An AGV's battery, 170 × 210 × 240 mm and 12 kg, is lowered from above into a deep bay where nobody can see its foot. It needs a seat on the floor plate that leads it in, holds it sideways against a 3 g bump and admits it one way round only. The battery's lower edges have a 3 mm radius. From its centre, a key 20 mm wide and 5 deep sits 55 mm toward the rear on one of the 170 mm faces, starting 3 mm above the bottom. A strap holds the battery down by two posts, which screw into the floor with M4 studs 182 mm apart, in line with the centre. Wheel motors stand 100 mm ahead of the centre. Yearly need: 200.

Blind loading calls for a funnel. I cut the tray by laser from 2 mm DC01, fold up lips on all four sides and zinc plate it. The lips stand upright to 14 mm, then flare outward by 30°, and leave 0.8 mm of play at each side. Their inner bends are 2 mm, inside the battery's 3 mm edge radius, so it sits flat.

The lips on the 170 mm faces stop 30 mm behind the centre, which leaves room for the key. Turned round, the battery lands with its key on a lip and stays high.

A 3 g bump is 350 N. At 13 mm up a lip 109 mm wide, it causes about 63 MPa.

Two tongues reach out to the strap's posts, which clamp them to the floor. The tray needs no screws of its own.

The model, in build123d:

```python
"""Battery tray. Flared lips on all four sides lead the battery in; the strap's posts stand on its tongues."""

from build123d import *

X = Vector(1, 0, 0)
Z = Vector(0, 0, 1)
ON_BASE = (Align.CENTER, Align.CENTER, Align.MIN)
CLEAR = {3: 3.4, 4: 4.5, 5: 5.5, 6: 6.6, 8: 9, 10: 11}  # clearance holes, ISO 273 medium
THIN_T, THIN_R = 2, 2  # small steel brackets
BATTERY = (170, 210, 240)
TRAY_LIP, TRAY_FLARE, TRAY_FLARE_ANGLE, TRAY_PLAY, TRAY_TAB, TRAY_TAB_Y, TRAY_END_TO = 14, 13, 30, 0.8, 64, 56, 30
STRAP_W = 30
STRAP_POSTS = 182
STRAP_END = 8


def pair(pitch, y=0):
    return [(-pitch / 2, y), (pitch / 2, y)]


def fold(points, thick, radius):
    """The section of a sheet with bends; the points lie on its middle plane."""
    points = [Vector(*p) for p in points]
    ways = [(b - a).normalized() for a, b in zip(points, points[1:])]
    normals = [Z.cross(w) for w in ways]
    shifts = [normals[0], *((a + b) / (1 + a.dot(b)) for a, b in zip(normals, normals[1:])), normals[-1]]
    left, right = ([p + s * side * thick / 2 for p, s in zip(points, shifts)] for side in (1, -1))
    with BuildSketch(mode=Mode.PRIVATE) as section:
        with BuildLine():
            Polyline(*right, *left[::-1], close=True)
        make_face()
        for k in range(1, len(points) - 1):
            inner, outer = (left[k], right[k]) if ways[k - 1].cross(ways[k]).Z > 0 else (right[k], left[k])
            fillet(section.vertices().sort_by_distance(inner)[0], radius)
            fillet(section.vertices().sort_by_distance(outer)[0], radius + thick)
    return section.sketch


def rod(d, length, at=(0, 0, 0), way=Z):
    """A round bar from a point, as a tool for holes."""
    return Solid.make_cylinder(d / 2, length, Plane(origin=at, z_dir=way))


def rods(d, length, spots, z=0, way=Z):
    return [rod(d, length, (*p, z), way) for p in spots]


t, flare = THIN_T, Vector(0, TRAY_FLARE).rotate(Axis.Z, -TRAY_FLARE_ANGLE)
halves = ([(w, t / 2), (w, TRAY_LIP), (w + flare.X, TRAY_LIP + flare.Y)] for w in ((size + t) / 2 + TRAY_PLAY for size in BATTERY[:2]))
across, along = (fold([*((-a, b) for a, b in half[::-1]), *half], t, THIN_R) for half in halves)
with BuildPart() as tray:
    Box(BATTERY[0] - 6 * t, BATTERY[1] - 6 * t, t, align=ON_BASE)
    extrude(Plane.YZ.offset(TRAY_END_TO) * along, TRAY_END_TO + BATTERY[0] / 2 - 3 * t, dir=-X)
    for y in (-TRAY_TAB_Y, TRAY_TAB_Y):
        extrude(Plane.XZ.offset(y) * across, TRAY_TAB / 2, both=True)
    with BuildSketch():
        RectangleRounded(STRAP_POSTS + 2 * STRAP_END, STRAP_W, 3)
    extrude(amount=t)
    add(rods(CLEAR[4], t, pair(STRAP_POSTS)), mode=Mode.SUBTRACT)

result = tray.part
```
